This lid covers the control gear on a packing cell's roof and swings up about its rear edge.

Sizes in mm from the middle of the deck's rear edge: x right as seen from the front, y towards the front, z up.

- Deck 1,340 wide; seam to the next two hoods, 2 wide for a rubber seal, centred on y 930; top at z 178.
- A 3 mm sponge strip lies on the deck under the walls.
- Hinges, M6: x ±562 and ±618, z 34.
- Rear wall, z 88: fans for 125 square holes at x -150 and 10; hatch cover 170 x 150 at x -334, M4 screws at ±75 and ±40 from its centre; M6 earth screw at x -542.
- A fixed cable gland, 34 across, crosses the rear wall at x -490, z 88. Its plate on the deck, 80 wide and 120 high, stands 1 inside the wall.
- Right wall: outlets for 125 square holes at y 240 and 440, z 88; latch, 22.5 hole, y 820, z 58; handle, M6, y 760 and 880, z 123.
- Stainless 304 stiffeners and spring plates are welded inside.
- Wiped down; 20 a year.

One 2 mm sheet of 304 makes the top and three walls. The flat blank is about 1.1 by 1.7 m, which fits a common 1,250 x 2,500 sheet. The front stays open, because the next two hoods meet it there. 304 welds to the stiffeners and stands wiping without paint.

The laser cuts every opening before bending. The bends have a 4 mm inner radius, and the walls meet at the rear corners with 0.5 mm gaps for welding. Above them, the bends' relief leaves a hole about 7 mm wide at each rear top corner, where wiping water could run in over live gear. Both holes are therefore welded shut over a copper backing, and ground flush with the bends.

The walls are 176 mm high, so they end 2 mm above the deck and squeeze the sponge strip by 1 mm.

The gland stays on the deck while the hood lifts. Its opening is therefore a slot, 44 mm wide and open at the bottom, not a hole. The gland's plate covers the slot from inside.

Hinge holes are 7.5 mm for M6, so the hood can shift 0.75 mm sideways or in height until it lines up with the next hoods. The seam's width is set at those hoods, whose screws have the same play in the deck. The hatch's four screws get clinch nuts, as 2 mm is too thin to tap.

The part in OpenSCAD (millimetres):

```openscad
/* Rear hood. z = 0 is its top, 178 above the deck; y points to the rear, and the deck's rear edge is at y = 690. */

$fn = 96;
eps = 0.1;

WIDTH = 1340;
DEPTH = 1380;
HEIGHT = 1900;
CLINCH_NUT_M4 = 5.4;  // hole; hardened, for stainless sheet
ROOF_H = 180;
SKIN = 2;
SKIN_R = 4;
ROOF_TOP = HEIGHT + ROOF_H;
DECK = HEIGHT + SKIN;
SEAM_REAR = -240;
SEAM = 1;
WELD_GAP = 0.5;
FAN_X = [-150, 10];
OUTLET_Y = [250, 450];
FAN_Z = 1990;
FAN_HOLE = 125;
GLAND_X = -490;
// in the rear wall
HATCH_X = -334;
HATCH_W = 130;
HATCH_H = 110;
HATCH_LAP = 20;
HATCH_SCREWS = [for (a = [-1, 1], b = [-1, 1]) [a * (HATCH_W + HATCH_LAP) / 2, b * 40]];
FLOOR_GAP = 2;
GLAND_NOTCH = 44;
HOOD_EARTH_X = -542;
HOOD_HINGE_X = 590;
LATCH_Y = -130;
LATCH_Z = 1960;
GRIP_Z = 2025;
GRIP_PITCH = 120;
HINGE_HOLES = [[34, -28], [34, 28]];  // up, along
BUTTON_HOLE = 22.5;
CLEAR_M6 = 6.6;

FOLD = SKIN + SKIN_R;
HOOD_H = ROOF_TOP - DECK;
HOOD_WALL_H = HOOD_H - FLOOR_GAP;

x = WIDTH / 2;
y0 = SEAM_REAR + SEAM;
y1 = DEPTH / 2;

module slab(width, height, radius) {
    offset(r = radius)
        square([width - 2 * radius, height - 2 * radius], center = true);
}

// The hood's solid envelope, inset from its outside; the bends meet in a mitre at the rear corners.
module envelope(inset, front, bottom) {
    r = FOLD - inset;
    intersection() {
        // side bends
        translate([0, y1 + 1, 0])
            rotate([90, 0, 0])
                linear_extrude(y1 - front + 2)
                    hull() {
                        for (side = [-1, 1])
                            translate([side * (x - FOLD), -FOLD])
                                circle(r);
                        translate([inset - x, bottom])
                            square([2 * (x - inset), 1]);
                    }
        // rear bend
        translate([-x - 1, 0, 0])
            rotate([90, 0, 90])
                linear_extrude(WIDTH + 2)
                    hull() {
                        translate([y1 - FOLD, -FOLD])
                            circle(r);
                        translate([front, bottom])
                            square([y1 - inset - front, 1]);
                        translate([front, -inset - 1])
                            square(1);
                    }
    }
}

// Cuts a drawing through the rear wall.
module through_rear(across, z) {
    translate([across, y1 + eps, z])
        rotate([90, 0, 0])
            linear_extrude(SKIN + 2 * eps)
                children();
}

// Cuts a drawing through the side wall at +x.
module through_side(along, z) {
    translate([x - SKIN - eps, along, z])
        rotate([90, 0, 90])
            linear_extrude(SKIN + 2 * eps)
                children();
}

difference() {
    envelope(0, y0, -HOOD_WALL_H);
    envelope(SKIN, y0 - 1, -HOOD_WALL_H - 1);

    // open seams below the welded rear corners
    for (side = [-1, 1])
        translate([side * (x - SKIN - WELD_GAP / 2) - WELD_GAP / 2, y1 - SKIN - eps, -HOOD_WALL_H - 1])
            cube([WELD_GAP, SKIN + 2 * eps, HOOD_WALL_H - FOLD]);

    // it swings past the supply gland
    through_rear(GLAND_X, -HOOD_H)
        slab(GLAND_NOTCH, 2 * (FAN_Z - DECK) + GLAND_NOTCH, 8);

    through_rear(HOOD_EARTH_X, FAN_Z - ROOF_TOP)
        circle(d = CLEAR_M6);

    for (side = [-1, 1], hole = HINGE_HOLES)
        through_rear(side * HOOD_HINGE_X + hole[1], hole[0] - HOOD_H)
            circle(d = 7.5);

    // latch button and grip
    through_side(LATCH_Y, LATCH_Z - ROOF_TOP)
        circle(d = BUTTON_HOLE);
    for (side = [-1, 1])
        through_side(LATCH_Y + side * GRIP_PITCH / 2, GRIP_Z - ROOF_TOP)
            circle(d = CLEAR_M6);

    // vents
    for (across = FAN_X)
        through_rear(across, FAN_Z - ROOF_TOP)
            slab(FAN_HOLE, FAN_HOLE, 2);
    for (along = OUTLET_Y)
        through_side(along, FAN_Z - ROOF_TOP)
            slab(FAN_HOLE, FAN_HOLE, 2);

    // hatch
    through_rear(HATCH_X, FAN_Z - ROOF_TOP) {
        slab(HATCH_W, HATCH_H, 8);
        for (spot = HATCH_SCREWS)
            translate(spot)
                circle(d = CLINCH_NUT_M4);
    }
}
```
